A small clamp on the head of a wire bonder holds the bonding wire and swings to tear it off. Its link hangs on the axle wanted here, which also shifts the clamp sideways to centre it on the wire.

Distances run left from the link's right face.

- Link: stainless steel, bore Ø4.0, from 0 to 3.5 mm. It swings about 10° for each wire, some 500 times an hour.
- A coil spring, inside Ø4.6, fills the space from 3.5 to 7 mm and pushes the link to the right with 1 N.
- A fixed brass bush has an M3 thread from 7 to 15.5 mm.
- A hand wheel, bore 2.4 mm and 7 mm wide, sits from 16 to 23 mm and is held by an M2 set screw.
- The axle goes in from the right, the wheel on from the left.
- Sideways shift: at least 0.5 mm each way.
- The jaws' pads are 21.7 mm from the axis and open only 0.1 mm.
- 150 a year, no lubrication service.

Turning the wheel screws the axle through the bush, and the link follows: 0.5 mm a turn on the M3 thread. The axle is turned from phosphor bronze, because the stainless link swings on it all day and stainless on stainless would gall.

The journal is 3.96 mm in the 4.0 mm bore. That play alone would let the pads wander 0.04 / 3.5 x 21.7 = 0.25 mm sideways, more than they open. So the axle has a head, and the spring holds the link flat against it. The head is a 5.5 mm hexagon, 1.8 mm thick, which also takes a spanner.

The journal is 5 mm long. It reaches 1.5 mm into the spring and stops 2 mm short of the bush, which leaves room for the shift to the left. To the right, the wheel has 0.5 mm before it meets the bush.

The wheel's seat is 2.35 mm, thin enough to pass through the M3 thread when the axle is put in.

A bare M3 thread wouldn't hold the setting. With a friction of 0.2, the swinging link turns the head with 0.2 x 1 N x 2.4 mm = 0.5 N mm, while the thread, under the same 1 N, resists with only 0.2 to 0.4 N mm; so the axle would turn with the link and the jaws creep off the wire. The thread therefore has a nylon patch from 9 to 13 mm, which stays inside the bush all through the shift. Its drag is 5 to 20 N mm: at least ten times what the link brings, and still easy for the wheel by hand. A common locking patch on M3 can drag with 100 N mm and more, so the coater is given this range, and each axle's drag is checked in its bush.

The part in OpenSCAD (millimetres):

```openscad
// Clamp axle. Its wheel screws it through the bush, which sets the jaws sideways; a spring keeps the clamp link against its head.
// z points right, and the link's right face lies at z = -6.
// The M3 thread has a nylon patch from z = -19 to -15, drag 5 to 20 N mm, so that the swinging link doesn't turn the axle.

$fn = 96;

CLAMP_LINK_RIGHT = -6;
CLAMP_JOURNAL = -11;
WHEEL_X = -22;
WHEEL_W = 7;
WHEEL_BORE = 2.4;
WHEEL_SEAT = WHEEL_BORE - 0.05;

eps = 0.01;

module hexagon(flats, start, end) {
    translate([0, 0, start])
        cylinder(h = end - start, r = flats / 2 / cos(30), $fn = 6);
}

union() {
    // The shank runs eps into the head.
    rotate_extrude()
        polygon([
            [0, WHEEL_X - WHEEL_W],
            [WHEEL_SEAT / 2, WHEEL_X - WHEEL_W],
            [WHEEL_SEAT / 2, WHEEL_X],
            [1.5, WHEEL_X + 0.35],
            [1.5, CLAMP_JOURNAL],
            [1.98, CLAMP_JOURNAL],
            [1.98, CLAMP_LINK_RIGHT + eps],
            [0, CLAMP_LINK_RIGHT + eps]
        ]);
    hexagon(5.5, CLAMP_LINK_RIGHT, -4.2);
}
```
